An exoskeleton's shank gets its length from a rod that slides in a tube. This part locks the two and also carries the lower end of the calf cuff. Make six a year. Origin: the tube's lower end, on its axis; x runs toward the foot, y to the front.

- Tube 16 mm outside, 14 mm inside. Rod 10 mm, straight to x = 18 at its shortest setting.
- The rod's 13.7 mm guide must stop at the tube's end.
- Tube and rod must both be gripped without slip and released with a hex key.
- Cuff: its outer face lies 31 mm inboard of the axis. It has a slot 4.5 mm wide along y = −7, from x −43 to 13 with the tube fully down. Two M4 screws slide in it, and its ends must stop the tube after 30 mm.
- The cuff pushes with up to 116 N, front to back.

One block grips two diameters, and that decides its shape. A 16.03 mm seat takes the last 16 mm of tube, and a 10.03 mm bore carries on for the rod. The step between them stops the guide. Both are bored in line in 6061 before any slitting, and the rest is milled.

A single slit would let the larger tube hold the rod's end open. A cross slit therefore parts the ears at the step, and each M4 screw closes its own bore. The block ends at x = 16, 2 mm short of the rod's bend.

An 8 mm thick stem reaches 31 mm inboard to the cuff. Its two threads are 22 mm apart: the 56 mm slot, less 4 mm of screw and 30 mm of travel.

A 16 mm eye lightens the stem. Beside it two 8 × 8 mm legs remain, 10 mm from the cuff's face, where 116 N gives 116 × 10 / 171 = 7 MPa.

The model, in build123d:

```python
"""Rod collar. Here x = 0 is the block's end toward the knee, so the tube's lower end lies at x = 16; z points outward from the leg."""

from build123d import *

LEAD_IN = 0.5
SLIT = 1.5
PITCH = {2: 0.4, 2.5: 0.45, 3: 0.5, 4: 0.7, 5: 0.8}
CLEAR = {2.5: 2.9, 3: 3.4, 4: 4.5, 5: 5.5}
TUBE_D = 16
SHANK_Z = 28
TUBE_PLAY = 0.03
ARM_Z0 = -3
COLLAR_L = 32
COLLAR_H = 22
COLLAR_Y0 = -11
COLLAR_Y1 = 8.5
COLLAR_EAR = 17.5
COLLAR_EAR_T = 14
COLLAR_STEM_Y = -3
COLLAR_CUT_Y = 1  # a cross slit to here lets each screw close its own bore
COLLAR_SCREW_Y, COLLAR_SCREW_X, COLLAR_SHELL_Y, COLLAR_SHELL_X, COLLAR_EYE, COLLAR_BEVEL, COLLAR_THREAD = 13, (6, 26), -7, (5, 27), 16, 3, 7.2
ROD_D = 10
ROD_PLAY = 0.03
MAX_Z = (Align.CENTER, Align.CENTER, Align.MAX)
CORNER = (Align.MIN, Align.MIN, Align.MIN)
UNDER = Rot(180, 0, 0)


def hole(d, depth, lead_in=0):
    """Sinks a hole against z at the current locations."""
    Cylinder(d / 2, depth, align=MAX_Z, mode=Mode.SUBTRACT)
    if lead_in:
        Cone(d / 2, d / 2 + lead_in, lead_in, align=MAX_Z, mode=Mode.SUBTRACT)


def blind_thread(size, depth):
    """A thread of that depth, in a core hole that goes three pitches further."""
    hole(size, depth)
    hole(size - PITCH[size], depth + 3 * PITCH[size])


def slab(x0, x1, y0, y1, z0, z1, mode=Mode.ADD):
    with Locations((x0, y0, z0)):
        Box(x1 - x0, y1 - y0, z1 - z0, align=CORNER, mode=mode)


COLLAR_FOOT = ARM_Z0 - SHANK_Z
COLLAR_EYE_Z = (COLLAR_FOOT - COLLAR_H / 2) / 2

with BuildPart() as part:
    slab(0, COLLAR_L, COLLAR_Y0, COLLAR_Y1, -COLLAR_H / 2, COLLAR_H / 2)
    chamfer(part.edges().filter_by(Axis.X).group_by(Axis.Z)[-1], COLLAR_BEVEL)
    slab(0, COLLAR_L, 0, COLLAR_EAR, -COLLAR_EAR_T / 2, COLLAR_EAR_T / 2)
    slab(0, COLLAR_L, COLLAR_Y0, COLLAR_STEM_Y, COLLAR_FOOT, 0)
    slab(0, COLLAR_L, 0, COLLAR_EAR, -SLIT / 2, SLIT / 2, Mode.SUBTRACT)
    slab(COLLAR_L / 2, COLLAR_L / 2 + SLIT, COLLAR_CUT_Y, COLLAR_EAR, -COLLAR_H / 2, COLLAR_H / 2, Mode.SUBTRACT)
    with Locations(Rot(0, -90, 0)):
        hole(TUBE_D + TUBE_PLAY, COLLAR_L / 2, LEAD_IN)
        hole(ROD_D + ROD_PLAY, COLLAR_L)
    with Locations([(x, COLLAR_SCREW_Y, COLLAR_EAR_T / 2) for x in COLLAR_SCREW_X]):
        hole(CLEAR[4], COLLAR_EAR_T / 2)
        hole(4, COLLAR_EAR_T)
    with Locations([Pos(x, COLLAR_SHELL_Y, COLLAR_FOOT) * UNDER for x in COLLAR_SHELL_X]):
        blind_thread(4, COLLAR_THREAD)
    with Locations(Pos(COLLAR_L / 2, COLLAR_Y0, COLLAR_EYE_Z) * Rot(90, 0, 0)):
        hole(COLLAR_EYE, COLLAR_STEM_Y - COLLAR_Y0)

result = part.part
```
